Mains parts crowd up under the steel cover of a power supply. A sheet fixed to the cover's underside must keep them apart, and IEC 62368-1 asks for at least 0.4 mm in a single layer of reinforced insulation.

Coordinates: x from the service face, y from the case side, depth below the cover's underside (mm).

- Mains parts on the board reach to depth 1.6, between x 32 and 165. In the corner up to x 69 and y 40, none stands higher than the fuse below.
- Clear space under the cover: y 2.6–83.4, x up to 194.
- A fan opening ends at x 29.7, y 41.5–82.5.
- Two windows lie within x 30.7–47.3, y 14.9–32.6. Spring fingers in them dip to depth 2.
- The springs' plate is welded on at x 51–59, y 13.5–34, and needs bare metal.
- Beneath the windows a fuse reaches to depth 7.1 at x 34–45, y 31–37.
- Flame class V0; 200,000 a year.

One sheet can insulate the whole cover if it leaves the metal where the springs are. Polycarbonate V0 film is cut on a steel-rule die. It is 0.43 mm nominal, with 0.4 mm as the least accepted. A sheet that runs 5% thin still has 0.41 mm, where 0.4 mm nominal would come down to 0.38 mm and miss the single-layer minimum.

The flat part spans x = 31 to 190 and y = 3.5 to 82.5, and is stuck to the cover. One corner, up to x = 69 and y = 40, is left out for the welded plate.

A flap replaces that corner. It is 30 mm wide, from y = 8 to 38, and slopes down at 8° from x = 66 to x = 20. It passes about 0.8 mm under the plate's inner edge and is 4.8 mm down at x = 32, well below the dipping fingers. It still clears the fuse by about 2 mm. The flap reaches more than 5 mm past the windows on every side, so nothing that falls through them drops straight onto mains parts.

The part in CadQuery (millimetres):

```python
"""Top film. z = 0 is the cover's underside, with z upwards; x is negative inside the case, so the flat part's end at x = 190 is -190 here."""

import math
import cadquery as cq

WIDTH = 86
FILM = 0.43  # nominal: 5% thin, it still has the 0.4 that one layer needs
FILM_X = (-190, -31)
FLAP_X, FLAP_Y, FLAP_SLOPE = (-66, -20), (8, 38), 8  # the top film's flap, between the cover's windows and the mains parts
R = 4  # inside bend radius

slope = math.radians(FLAP_SLOPE)
middle, drop = -FILM / 2, (FLAP_X[1] - FLAP_X[0]) * math.tan(slope)

film = (
    cq.Workplane("XY")
    .moveTo(sum(FILM_X) / 2, WIDTH / 2)
    .rect(FILM_X[1] - FILM_X[0], WIDTH - 7)
    .extrude(-FILM)
    .moveTo(0, 0)
    .rect(2 * (3 - FLAP_X[0]), 2 * (FLAP_Y[1] + 2))
    .cutBlind(-FILM)
    .edges("|Z")
    .fillet(1)
)

# the flap's section, half the film to each side of its middle line
bend = FILM / 2 * math.tan(slope / 2)
end_x, end_z = FILM / 2 * math.sin(slope), FILM / 2 * math.cos(slope)
flap_y = sum(FLAP_Y) / 2
flap = (
    cq.Workplane("XZ", origin=(0, FLAP_Y[0], 0))
    .polyline([
        (FLAP_X[0] - 5, 0),
        (FLAP_X[0] + bend, 0),
        (FLAP_X[1] + end_x, middle - drop + end_z),
        (FLAP_X[1] - end_x, middle - drop - end_z),
        (FLAP_X[0] - bend, -FILM),
        (FLAP_X[0] - 5, -FILM),
    ])
    .close()
    .extrude(-(FLAP_Y[1] - FLAP_Y[0]))
    .edges(cq.selectors.NearestToPointSelector((FLAP_X[0] + bend, flap_y, 0)))
    .fillet(R + FILM)
    .edges(cq.selectors.NearestToPointSelector((FLAP_X[0] - bend, flap_y, -FILM)))
    .fillet(R)
)

result = film.union(flap)
```
